This is the front half of the worktop of a toy bench on which children bolt strips down. Measure from the middle of its rear edge, which is glued to the rear half.

- Rear half: 274 long, 15 thick, flush above and below. Two 6 x 30 dowels cross the seam at 97 to each side, at mid-thickness, half in each board.
- Legs: 15 thick, centred 97 to each side. They carry the board from below, from the seam to 52 in front.
- One strip, 26 wide, is held by four 12 mm bolts 37 apart, centred, parallel to the seam. Below are 25 mm square nuts.
- A strip at each end needs a 12 mm bolt 124 to the side and 29 in front.
- A loose slat, 26 x 4, is parked upright through the board at the seam, on a shelf that lies between the legs.
- Loads: 100 N down between the legs; 90 N up on any bolt.
- 20,000 a year.

Pine is strong enough here and cheap: 100 N at a bolt hole between the legs gives about 3 MPa. The board is planed to 15, routed to 274 x 52 with the grain along its length, and varnished except on the glue faces.

I put the row of four holes 36 in front of the seam. The strip then lies 3 inside the front edge, and nuts that stand square stay under the board. All bolt holes are 13, so that a 12 mm thread drops through.

For the slat I cut two slots into the rear edge, 32 long and 7 deep, centred 66 to each side. They lie between the legs, above the shelf, and clear of the dowels. Because they are open at the seam, the cutter enters from the edge, and the rear half closes them.

The dowel holes are 6.1 across and 16 deep, which leaves 1 mm for glue at each end. Front corners are rounded 3 and outer edges 1.

The model, in CadQuery:

```python
"""Front board."""

import cadquery as cq

BOARD = 15  # thickness
EDGE = 1
CORNER = 3  # front corners; in the slots the router leaves it
BOLT_HOLE = 13
TOP_L = 274
TOP_W = 52
TOOL_SLOT_X, TOOL_SLOT_L, TOOL_SLOT_W = 66, 32, 7
ROW_Y, ROW_PITCH = -36, 37  # four bolts along the front, with room for a wrench between their nuts
END_X, END_Y = 124, 29  # one bolt at each end, with room for a wrench between nut and leg
ROW_X = [(i - 1.5) * ROW_PITCH for i in range(4)]
DOWEL_HOLE = 6.1
DOWEL_DEPTH = 16
PANEL_X = 97


def soften(piece, radius=EDGE):
    """Rounds the outline of a flat piece on both faces."""
    return piece.faces("|Z").edges().fillet(radius)


def dowel_holes(side):
    """Bores into the seam face of the board that lies toward side * y."""
    return (
        cq.Workplane("XZ")
        .pushPoints([(x, BOARD / 2) for x in (-PANEL_X, PANEL_X)])
        .circle(DOWEL_HOLE / 2)
        .extrude(-side * DOWEL_DEPTH)
    )


tool_slots = (
    cq.Workplane("XY")
    .pushPoints([(-TOOL_SLOT_X, 0), (TOOL_SLOT_X, 0)])
    .rect(TOOL_SLOT_L, 2 * TOOL_SLOT_W)
    .extrude(BOARD)
    .edges("|Z")
    .fillet(CORNER)
)

bolt_holes = (
    cq.Workplane("XY")
    .pushPoints([(x, ROW_Y) for x in ROW_X] + [(-END_X, -END_Y), (END_X, -END_Y)])
    .circle(BOLT_HOLE / 2)
    .extrude(BOARD)
)

board = (
    cq.Workplane("XY")
    .center(0, -TOP_W / 2)
    .rect(TOP_L, TOP_W)
    .extrude(BOARD)
    .edges("|Z")
    .edges("<Y")
    .fillet(CORNER)
    .cut(tool_slots)
)
board = soften(board)
board = board.cut(bolt_holes).cut(dowel_holes(-1))

result = board
```
